- Rear cover over a motor's encoder; it comes off when the encoder cable is changed. Stations are mm behind the housing's rear face.
- Housing: about 59 mm square with fluted corners, inner walls 27.5 mm from the axis, and a hood on top that reaches 37 mm above the axis.
- Four M3 × 8 pan head screws at (±24, ±13), heads 5.6 mm across.
- Inside: a hub 14 mm across turns on the axis and ends at station 5.6.
- A 3 mm hex key for the mounting screws passes at (±25, ±25).
- Cables need tying points near the two upper corners.
- Hand loads only; up to about 80 °C; IP30; 20,000 a year.

A shell with few loads and much shape suits injection moulding; PC-ABS V0 is tough and flame retardant. The walls are 2 mm, thinning to 1.6 mm on the ramp and round the upper screws' wells and to 1.5 mm at the rim in the upper flutes; the draft is 1°, and 0.5° on the ribs. At 12 mm deep the cap leaves 4.4 mm behind the turning hub.

Its section follows the housing, and a ramp closes the hood and slopes down onto the top wall, which it meets 5 mm short of the back. The lower corners are cut away to a 2 mm floor for their screws, and the upper screws sit in 6.5 mm wells. Every head thus clamps 2 mm of plastic and has 6 mm of thread beyond it.

Three ribs, at left, right and bottom, reach 1.5 mm into the housing with 0.15 mm of play and keep the cap from slipping sideways or down before the screws go in. They don't stop it lifting or turning; the screws do that.

Two ears, 4 mm thick, stand at the upper corners for cable ties. Their 4.5 mm holes lie in line with the mounting screws, so the hex key goes straight through. A flat eye with an 8 mm hole stands beside the hood, its centre at (17, 34.5). The flute next to it cuts into its ring and leaves a neck of 1.9 mm beside the hole. With the centre at (18.5, 34) the neck would be only 0.6 mm, which a tug on a tied cable could tear.

The model, in CadQuery:

```python
"""End cap."""

from math import atan2, degrees, hypot, radians, tan
import cadquery as cq

FRAME, BODY_D, FLUTE_R, FLUTE_EDGE_R = 60, 68, 5.5, 1
MOUNT_PITCH = 50
MOUNT_HOLE = 4.5
M3_CLEAR = 3.4
LEAD_IN = 0.3
CAP_L = 12
LINER_DRAFT = 0.5
HOOD_FOOT = 30
HOOD_TOP = 21
HOOD_H = 7.5
HOOD_R = 2
EAR_FROM, EAR_TO, RAMP_TO, RECESS_X, RECESS_Y, RECESS_R, EAR_W = 3, 7, 7, 19.5, 8.5, 4.5, 9
EYE_X, EYE_Y, EYE_D, EYE_HOLE, EYE_T = 17, 34.5, 15, 8, 2.5
CAP_WALL = 2
CAP_DRAFT = 1
CAP_SCREW_X = 24
CAP_SCREW_Y = 13
WELL_D = 6.5
TAB_W, TAB_L, TAB_DEPTH, TAB_PLAY = 1.2, 1.5, 3, 0.15
CAP_INSET, CAP_EDGE = 0.5, 0.5
HALF = FRAME / 2


def corners(x, y):
    return [(x, y), (-x, y), (-x, -y), (x, -y)]


def lean(length, angle):
    return length * tan(radians(angle))


MOUNT_SPOTS = corners(MOUNT_PITCH / 2, MOUNT_PITCH / 2)
CAP_SPOTS = corners(CAP_SCREW_X, CAP_SCREW_Y)


def drafted_body(inset, edge, length):
    """The body: a square with turned-off corners, fluted for the mounting screws, narrowing on the way."""
    diagonals = [cq.Location((0, 0, 0), (0, 0, 1), angle) for angle in (45, 135, 225, 315)]
    mount = cq.Location((hypot(*MOUNT_SPOTS[0]), 0, 0))
    outline = (
        cq.Sketch()
        .push(diagonals[:1])
        .circle(BODY_D / 2 - inset)
        .reset()
        .push([diagonal * mount for diagonal in diagonals])
        .circle(FLUTE_R + inset, mode="s")
        .reset()
        .vertices()
        .fillet(edge)
    )
    fluted = cq.Workplane("XY").placeSketch(outline).extrude(length, taper=CAP_DRAFT)
    return (
        cq.Workplane("XY")
        .rect(FRAME - 2 * inset, FRAME - 2 * inset)
        .extrude(length, taper=CAP_DRAFT)
        .intersect(fluted)
    )


def drafted_hood(inset, length):
    """The hood on the body's upper side, narrowing on the way."""
    slope = (HOOD_FOOT - HOOD_TOP) / 2 / HOOD_H
    foot, top = HOOD_FOOT / 2 + 2 * slope - inset / 2, HOOD_TOP / 2 - inset / 2
    low, high = HALF - 2 - inset, HALF + HOOD_H - inset
    outline = (
        cq.Sketch()
        .polygon([(-foot, low), (foot, low), (top, high), (-top, high), (-foot, low)])
        .vertices(">Y")
        .fillet(HOOD_R)
    )
    return cq.Workplane("XY").placeSketch(outline).extrude(length, taper=CAP_DRAFT)


def cap_dome(inset):
    """The body's section with a rounded end, and the hood sloping down onto it."""
    top, foot, back = HALF + HOOD_H - CAP_INSET - inset, HALF - CAP_INSET - inset - 0.5, inset / 3
    slope = (
        cq.Workplane("YZ")
        .polyline([(foot, 0), (top, 0), (top, CAP_WALL - back), (foot, RAMP_TO - back)])
        .close()
        .extrude(HOOD_FOOT, both=True)
    )
    ramp = drafted_hood(CAP_INSET + inset, CAP_L).intersect(slope)
    return (
        drafted_body(CAP_INSET + inset, FLUTE_EDGE_R + inset / 4, CAP_L - inset)
        .faces(">Z")
        .edges()
        .fillet(CAP_EDGE)
        .union(ramp)
    )


def cap_recesses(inset):
    """The lower corners, cut away for their screws."""
    outline = (
        cq.Sketch()
        .push([(side * (RECESS_X + HALF), -RECESS_Y - HALF) for side in (1, -1)])
        .rect(FRAME + 2 * inset, FRAME + 2 * inset)
        .reset()
        .vertices()
        .fillet(RECESS_R + inset)
        .reset()
        .push(CAP_SPOTS[:2])
        .circle(WELL_D / 2 + inset * 0.8)
        .reset()
    )
    return (
        cq.Workplane("XY", origin=(0, 0, CAP_L))
        .placeSketch(outline)
        .extrude(CAP_WALL - inset - CAP_L, taper=CAP_DRAFT)
    )


def cap_room():
    return cap_dome(CAP_WALL).cut(cap_recesses(CAP_WALL))


cap = cap_dome(0).cut(cap_recesses(0))

# Ears for cable ties, in line with the upper mounting holes
for x, y in MOUNT_SPOTS[:2]:
    ear = (
        cq.Workplane("XY", origin=(0.9 * x, 0.9 * y, EAR_FROM))
        .slot2D(0.2 * hypot(x, y) + EAR_W, EAR_W, degrees(atan2(y, x)))
        .extrude(EAR_TO - EAR_FROM, taper=CAP_DRAFT)
    )
    cap = cap.union(ear)

# Eye beside the hood, far enough from the flute to keep a neck of 1.9 beside its hole
taper = lean(EYE_T, CAP_DRAFT)
eye_section = (
    cq.Sketch()
    .polygon([
        (EYE_HOLE / 2, 0),
        (EYE_D / 2, 0),
        (EYE_D / 2 - taper, EYE_T),
        (EYE_HOLE / 2 + taper, EYE_T),
        (EYE_HOLE / 2, 0),
    ])
    .vertices(">Y")
    .fillet(CAP_EDGE)
)
eye = cq.Workplane("XZ").placeSketch(eye_section).revolve(360, (0, 0, 0), (0, 1, 0))
cap = cap.union(eye.translate((EYE_X, EYE_Y, 0)))

# The upper flutes, which run on into the cap as far as its ears
for x, y in MOUNT_SPOTS[:2]:
    flute = cq.Solid.makeCone(
        FLUTE_R + 2 * CAP_INSET, FLUTE_R + 1.5 * CAP_INSET, EAR_FROM, cq.Vector(x, y, 0)
    )
    cap = cap.cut(cq.Workplane(obj=flute))

mount_holes = (
    cq.Workplane("XY", origin=(0, 0, EAR_TO))
    .pushPoints(MOUNT_SPOTS[:2])
    .circle(MOUNT_HOLE / 2)
    .extrude(EAR_FROM - EAR_TO, taper=CAP_DRAFT)
)
cap = cap.cut(mount_holes).cut(cap_room())

screw_holes = cq.Workplane("XY").pushPoints(CAP_SPOTS).circle(M3_CLEAR / 2).extrude(CAP_L + 1, both=True)
cap = cap.cut(screw_holes)

# Ribs whose ends locate the cap inside the housing
wall = HALF - CAP_INSET - CAP_WALL
ribs = (
    cq.Workplane("XY", origin=(0, 0, CAP_L - CAP_WALL))
    .polarArray(wall - TAB_DEPTH / 2, 180, 180, 3)
    .rect(TAB_DEPTH + 1, TAB_W + 2 * lean(CAP_L - CAP_WALL, LINER_DRAFT))
    .extrude(CAP_WALL - CAP_L, taper=LINER_DRAFT)
)
tabs = (
    cq.Workplane("XY", origin=(0, 0, -TAB_L))
    .polarArray(wall - TAB_PLAY - TAB_DEPTH / 2, 180, 180, 3)
    .rect(TAB_DEPTH, TAB_W)
    .extrude(TAB_L)
)
cap = cap.union(ribs).union(tabs)
cap = cap.faces("<Z").edges().chamfer(LEAD_IN)

result = cap
```
